- One of the two supports on which a drone's camera tilts; a motor holds the other side.
- Datum: outer face of the bearing, z toward the camera.
- Ball bearing 7 x 14 x 3.5 mm, z 0 to 3.5. Its outer ring is fixed in the gimbal; its inner ring is 9.2 mm across and turns with the camera.
- Camera: a flat face at z 4.1 with a 6.35 mm bore, 2.4 mm deep. A 0.3 mm chamfer widens the bore's mouth to 6.95 mm at the face.
- The pivot is glued into the camera's bore, and the bearing's inner ring is glued to the pivot.
- The camera's lead, 1.4 mm thick, must pass through the middle and twist over 122° without chafing.
- A cap closes the bearing's outer side, its inner face at z -2.4; the lead turns away in that space.
- Load: half of a 21 g camera, 0.1 N.
- -10 to 40 °C, 60,000 a year.

With only 0.1 N to carry, the pivot's size comes from the lead that runs through it. A hollow PC-ABS moulding is strong enough, and its core pin forms a smooth bore in one step.

The bore is 4.4 mm at the camera and narrows by draft to 4.2 mm, three times the lead's thickness, so the lead can twist freely. Its outer mouth flares to 5.2 mm where the lead bends away.

Outside, a 6.96 mm journal carries the bearing's 7 mm inner ring. Draft leaves its camera end only 6.87 mm across, 0.08 mm less than the mouth of the bore's chamfer, so a flat shoulder would miss the camera's face and its edge would sink about 0.04 mm into the chamfer. The shoulder is therefore a 45° cone, which seats in the chamfer over a ring 0.26 mm wide and centres the pivot. From there a 6.29 mm spigot runs on into the bore, to z 6.1, for the glue. A chamfer cut deeper shifts the pivot by as much toward the camera, for which the 0.6 mm between bearing and camera leaves room. One cut shallower shifts it toward the cap, where the lead has only 0.2 mm to spare. The flange at the other end is 8.6 mm across, smaller than the inner ring, so it sets the bearing's depth without rubbing on the fixed ring. It is 0.8 mm thick and leaves 1.6 mm under the cap for the lead.

CAD program (FreeCAD, mm):

```python
"""Tilt pivot. Its coned shoulder seats in the chamfer of the camera's bore, and its flange then sets the idle bearing's depth. The camera's lead runs through it."""

import math
import FreeCAD as App
import Part
from FreeCAD import Vector

DRAFT = 1.0
IDLE_BEARING = (7, 14, 3.5)
PIVOT_D = 6.35
PIVOT_BORE = 4.4
SEAT_CHAMFER = 0.3  # at the mouth of the camera's bore
CHEEK_X = (14.6, 19, 21.8)
CAP_SKIRT = 0.8
HUB_Z = 6.1
HUB_SOCKET = 1.2


def lean(height, degrees=DRAFT):
    return abs(height) * math.tan(math.radians(degrees))


def turned(profile):
    """A round piece from its half section."""
    points = [Vector(x, 0, z) for x, z in profile]
    face = Part.Face(Part.makePolygon(points + points[:1]))
    return face.revolve(Vector(0, 0, 0), Vector(0, 0, 1), 360)


TILT_HUB_X = CHEEK_X[1] - HUB_Z

r, bore, spigot = IDLE_BEARING[0] / 2 - 0.02, PIVOT_BORE / 2, PIVOT_D / 2 - 0.03
shoulder = CHEEK_X[1] - CAP_SKIRT - TILT_HUB_X - HUB_SOCKET
edge, mouth = r - lean(shoulder, 0.6), PIVOT_D / 2 + SEAT_CHAMFER  # radii of the shoulder's 45 degree cone and of the chamfer it seats in

result = turned([(bore + 0.4, -CAP_SKIRT), (r + 0.8, -CAP_SKIRT), (r + 0.8, 0), (r, 0), (edge, shoulder + mouth - edge), (spigot, shoulder + mouth - spigot), (spigot, shoulder + 1.7), (spigot - 0.3, shoulder + 2), (bore, shoulder + 2),
               (bore - lean(shoulder + 2), -0.4)])
Part.show(result)
```
